To let a robot's waist turn 370°, its end stop has to move along. This part turns loosely on the base and carries a stop block on an arm. A buffer on the column pushes arm and block until they meet an anvil on the base. Radii are from the waist axis, heights from the ledge it lies on.

- Hub: 166 mm in diameter. A turning reducer passes over it at 16 mm, out to radius 99.5. Beyond radius 103 the deck lies 2 mm below the ledge.
- Block, on the arm's top: two 9 mm screw holes at 138 mm out, 11 mm to each side; two 12 mm pins on the middle line at 116 and 149.
- At a stop, buffer and anvil faces lie 25 mm inside the radius that is 24° from the arm's middle. The anvil spans 111 to 122 mm along it, the buffer 128 to 164.
- Load: 2,450 N·m either way.
- Free space to radius 170.
- 300 a year, in an open, greasy base.

Everything here is one flat outline, so I laser-cut it from 15 mm S355 plate. That leaves 1 mm under the reducer, but only if the plate is true to size: hot-rolled plate may come about 1 mm over, and the ring would then rub. So each ring, laid on a flat table, may stand 15.5 mm high at most, any bow included, which keeps 0.5 mm free; a higher one is milled down on top. The bore is 167 mm, 0.5 mm clear of the hub all round; a cut edge is good enough, since the ring only moves when it is pushed.

The rim is 216 mm across and 24.5 mm wide. The arm runs out to 160 mm and flares from 19 mm half width at 104 mm to 44 mm at its end. This flare puts each flank in the plane of the buffer and the anvil, so both bear flat. On parallel flanks they would meet an edge.

The buffer presses with 2,450 / 0.146 = 16.8 kN, partly on the ring's own edge and partly on the block. Two M8 threads clamp the block, and two 12 mm pins take the shear. The pin holes are reamed through ring and block together, so both pins share the load; the two pieces then stay a pair.

CAD program (OpenSCAD, mm):

```openscad
// Drag ring.

$fn = 96;

eps = 1;

WAIST_BUFFER_LENGTH = 50;

DRAG_T = 15;
DRAG_BORE = 167;
DRAG_D = 216;
DRAG_REACH = 160;

DRAG_BLOCK_INNER = 104;
DRAG_BLOCK_FLARE = 24;
DRAG_BLOCK_DOWEL = 12;
DRAG_BLOCK_DOWELS = [[116, 0], [149, 0]];
DRAG_BLOCK_SCREW = 8;
DRAG_BLOCK_SCREWS = [[138, 11], [138, -11]];

CHORD = WAIST_BUFFER_LENGTH / 2;

// The same places, seen from the mating face.
function flipped(places) = [for (p = places) [p.x, -p.y]];

// A place on the flank of the drag ring's arm and block. Both flare, so that they lie flat on a buffer and on an anvil.
function drag_flank(x, inset = 0) =
    [x, x * tan(DRAG_BLOCK_FLARE) - (CHORD + inset) / cos(DRAG_BLOCK_FLARE)];

module drill(at, d, depth) {
    for (p = at)
        translate([p.x, p.y, -eps])
            cylinder(d = d, h = depth + 2 * eps);
}

module drag_outline() {
    flank_ends = [drag_flank(DRAG_REACH), drag_flank(DRAG_BLOCK_INNER)];
    difference() {
        union() {
            circle(d = DRAG_D, $fn = 360);
            polygon(concat(flank_ends, flipped([flank_ends[1], flank_ends[0]])));
        }
        circle(d = DRAG_BORE, $fn = 360);
    }
}

module drag() {
    difference() {
        linear_extrude(height = DRAG_T) drag_outline();
        drill(DRAG_BLOCK_SCREWS, DRAG_BLOCK_SCREW, DRAG_T);
        drill(DRAG_BLOCK_DOWELS, DRAG_BLOCK_DOWEL, DRAG_T);
    }
}

drag();
```
